This is the sheet from which a servo motor's stator core is stacked, 79.8 mm high; 1,500 cores a year. All sizes run from the shaft axis.

- Outside: an aluminium frame bored 118 H7, shrunk on at 180 °C. At mean sizes it must still grip at 110 °C.
- Inside: an eight-pole magnet rotor of 70 mm, up to 4,500 rpm.
- Winding: twelve coils, one round each tooth, 36 turns of two 0.85 mm wires, laid by a needle through the slot's mouth. Insulation 0.25 mm thick lines each slot. Teeth stand at 15° and every 30° on.
- A 3 mm wide key at 285° sits 1.8 mm deep in the core.
- End mouldings locate by four 2.8 mm pegs at radius 55.5 mm, at 45° and each quarter turn.

Peak torque is 30 N·m.

Eight poles at 4,500 rpm take the flux through 300 cycles a second, so the core is built from thin electrical steel, 0.35 mm M270-35A. The quantity pays for a progressive die.

- **Outside, 118.2 ± 0.055 mm:** the frame outgrows steel by 0.12 mm at 110 °C. H7 puts the mean bore at 118.018 mm, so 0.18 mm of interference leaves about 0.06 mm at mean sizes. With both parts at their loose limits the grip is lost when hot, and the key carries the torque.
- **Bore, 71.6 mm:** 0.8 mm clear of the rotor all round.
- **Teeth, 10.5 mm wide:** parallel, so the flux density stays even along them and the coils sit square.
- **Back:** at least 6.5 mm at the slots' corners. Neighbouring teeth peak a third of a cycle apart, so with sinusoidal flux the back between them carries up to 1/√3, or 0.58, of a tooth's peak; 6.1 mm would be the equal section.
- **Slot mouth, 3 mm:** lets the winding needle in while the tooth tips still spread toward the rotor.
- **Holes and key notch:** four 3 mm holes and the 3.1 mm notch lie behind teeth, where the back is deepest. The holes also pilot the strip in the die.

CAD program (build123d, mm):

```python
"""Stator lamination."""

import math
from build123d import *

DRAFT = 1
STATOR_FIT = 0.2  # the frame is shrunk on at 180 C; at 110 C in service 0.06 is left at mean sizes, which holds about 670 N m and passes the heat
STATOR_SEAT = 118
STATOR_KEY = (3, 3, 16, 1.8, 1.5)
KEY_ANGLE = 285
KEY_PLAY = (0.1, 0.3)  # in the punched notch and in the extruded way
SHEET = 0.35
STATOR_BORE, SLOTS, FIRST_TOOTH = 71.6, 12, 15
TOOTH_W, TOOTH_TIP, SLOT_FLOOR, SLOT_MOUTH, SLOT_R = 10.5, 37.4, 52, 3, 0.6
PEG_R, PILOT_D = 55.5, 3


def polar(r, angle):
    return r * math.cos(math.radians(angle)), r * math.sin(math.radians(angle))


def turn(point, angle):
    """A point (x, y, ...) turned about the axis."""
    c, s = polar(1, angle)
    return (point[0] * c - point[1] * s, point[0] * s + point[1] * c, *point[2:])


def slope(depth, angle=DRAFT):
    return depth * math.tan(math.radians(angle))


def rounded(corners, inset=0):
    """The face inside corners (x, y, radius) that run anticlockwise, moved in by inset."""
    arcs = []
    for before, (x, y, r), after in zip(corners[-1:] + corners[:-1], corners, corners[1:] + corners[:1]):
        a, b = (Vector(x, y) - Vector(*before[:2])).normalized(), (Vector(*after[:2]) - Vector(x, y)).normalized()
        side = math.copysign(1, a.cross(b).Z)
        left_a, left_b = Vector(-a.Y, a.X), Vector(-b.Y, b.X)
        centre = Vector(x, y) + (left_a + left_b) * ((side * r if r else inset) / (1 + a.dot(b)))
        reach = inset - side * r if r else 0
        arcs.append([centre + way * reach for way in (left_a, (left_a + left_b).normalized(), left_b)])
    edges = []
    for arc, following in zip(arcs, arcs[1:] + arcs[:1]):
        if (arc[0] - arc[2]).length > 1e-6:
            edges.append(Edge.make_three_point_arc(*arc))
        if (arc[2] - following[0]).length > 1e-6:
            edges.append(Edge.make_line(arc[2], following[0]))
    return Face(Wire(edges))


def key_slot(floor, mouth_r, width, radius):
    """The corners of a slot for the stator's key, from its floor to past its mouth."""
    near, far = sorted((floor, mouth_r))
    return [turn((r, side * width / 2, radius * (r == floor)), KEY_ANGLE) for r, side in ((near, -1), (far, -1), (far, 1), (near, 1))]


HALF_SLOT = 180 / SLOTS
PEGS = [polar(PEG_R, 45 + 90 * k) for k in range(4)]
STATOR_D = STATOR_SEAT + STATOR_FIT
KEY_NOTCH = key_slot(STATOR_SEAT / 2 - STATOR_KEY[3], STATOR_SEAT / 2 + 0.6, STATOR_KEY[0] + KEY_PLAY[0], 0.2)


def slot_side(lip, inset=0):
    """One side of a slot that lies on +x: the end of the tooth's tip, its root, and the slot's floor."""
    along, across = TOOTH_TIP + inset, TOOTH_W / 2 + inset
    floor = (SLOT_FLOOR - inset - polar(across, HALF_SLOT)[1]) / polar(1, HALF_SLOT)[0]
    corners = [(along, TOOTH_W / 2 + lip, 0), (along, across, SLOT_R - inset), (floor, across, SLOT_R - inset)]
    return [turn(corner, -HALF_SLOT) for corner in corners]


def both_sides(side):
    return side + [(x, -y, r) for x, y, r in reversed(side)]


def slot_corners():
    lip = slope(TOOTH_TIP, HALF_SLOT) - SLOT_MOUTH / 2 / polar(1, HALF_SLOT)[0] - TOOTH_W / 2
    return both_sides([(STATOR_BORE / 2 - 2, -SLOT_MOUTH / 2, 0), *slot_side(lip)])


with BuildPart() as sheet:
    with BuildSketch():
        Circle(STATOR_D / 2)
        Circle(STATOR_BORE / 2, mode=Mode.SUBTRACT)
        with PolarLocations(0, SLOTS, FIRST_TOOTH + HALF_SLOT):
            add(rounded(slot_corners()), mode=Mode.SUBTRACT)
        with Locations(*PEGS):
            Circle(PILOT_D / 2, mode=Mode.SUBTRACT)
        add(rounded(KEY_NOTCH), mode=Mode.SUBTRACT)
    extrude(amount=SHEET)

result = sheet.part
```
